Please design the end fitting that joins a hydraulic cylinder's rod to the jaw of a subsea clamp.

Take the pin's axis as datum. The pin is stainless, 11.95 mm thick, and spans two plates 40 mm apart. The rod comes in square to it. Its 16 mm shoulder must seat 28 mm from the pin's axis, and beyond the shoulder stands an M10 stud, 13.5 mm long. Across the rod there is room for 25 mm either side of its axis.

The cylinder pushes with 2.9 kN at most and pulls with 1.7 kN, while the fitting turns about 30° on the pin, slowly. It works in seawater and nobody greases it. We build twelve a year.

Slow turning on a stainless pin, in seawater and without grease, calls for a metal that won't seize. Phosphor bronze does that by itself, so there is no separate bush to press in or wear loose.

The eye fills the gap between the plates: 39.4 mm wide in 40, which also keeps the rod central. The pressure on the pin is then 2,900 / (12 × 39.4) = 6 MPa, low for bronze.

It is a plain block, 24 mm across with a round end, milled from both sides; the 12 mm eye is reamed. That leaves 6 mm of wall round the pin, except at the tapping drill's point, which stops 28 − 6 − 18 − 2.55 = 1.45 mm short of the eye, so that drill needs a depth stop. The push passes either side of the hole: even without the 8.5 mm over it, the pressure on the pin is only 2,900 / (12 × 30.9) = 8 MPa. The shank's flat end meets the rod's shoulder, so the push doesn't pass through the thread. The M10 thread is 15.5 deep, so the stud never bottoms before the shoulder seats.

CAD program (FreeCAD, mm):

```python
"""Rod eye."""

import FreeCAD as App
import Part
from FreeCAD import Vector

PITCH = {3: 0.5, 4: 0.7, 5: 0.8, 6: 1, 8: 1.25, 10: 1.5, 12: 1.75, 16: 2}
CORE_T = 40
EYE_REACH = 28
CLEVIS_D = 12


def facing(at, normal):
    """The place at a point whose z points along the normal."""
    return App.Placement(at, App.Rotation(Vector(0, 0, 1), normal))


def drilled(d, depth):
    """A blind hole with its drill point, down z from the origin."""
    hole = Part.makeCylinder(d / 2, depth, Vector(0, 0, -depth))
    point = Part.makeCone(0, d / 2, 0.3 * d, Vector(0, 0, -depth - 0.3 * d))
    return hole.fuse(point)


def tapped(d, depth, pitch=None, drill=None):
    """A blind thread, drilled three pitches deeper, or as deep as drill."""
    pitch = pitch or PITCH[d]
    hole = drilled(round(d - pitch + 0.01, 1), drill or depth + 3 * pitch)
    thread = Part.makeCylinder(d / 2, depth, Vector(0, 0, -depth))
    return hole.fuse(thread).removeSplitter()


half = CORE_T / 2 - 0.3
left, right = Vector(-half, -12, 0), Vector(-half, 12, 0)
arc = Part.Arc(right, Vector(-half, 0, 12), left).toShape()
sides = Part.makePolygon([
    left,
    Vector(-half, -12, -EYE_REACH),
    Vector(-half, 12, -EYE_REACH),
    right,
])
profile = Part.Face(Part.Wire([arc] + sides.Edges))
part = profile.extrude(Vector(2 * half, 0, 0))
part = part.cut(Part.makeCylinder(CLEVIS_D / 2, 2 * half, Vector(-half, 0, 0), Vector(1, 0, 0)))

place = facing(Vector(0, 0, -EYE_REACH), Vector(0, 0, -1))
part = part.cut(tapped(10, 15.5, drill=18).transformed(place.toMatrix()))

result = part.removeSplitter()
Part.show(result)
```
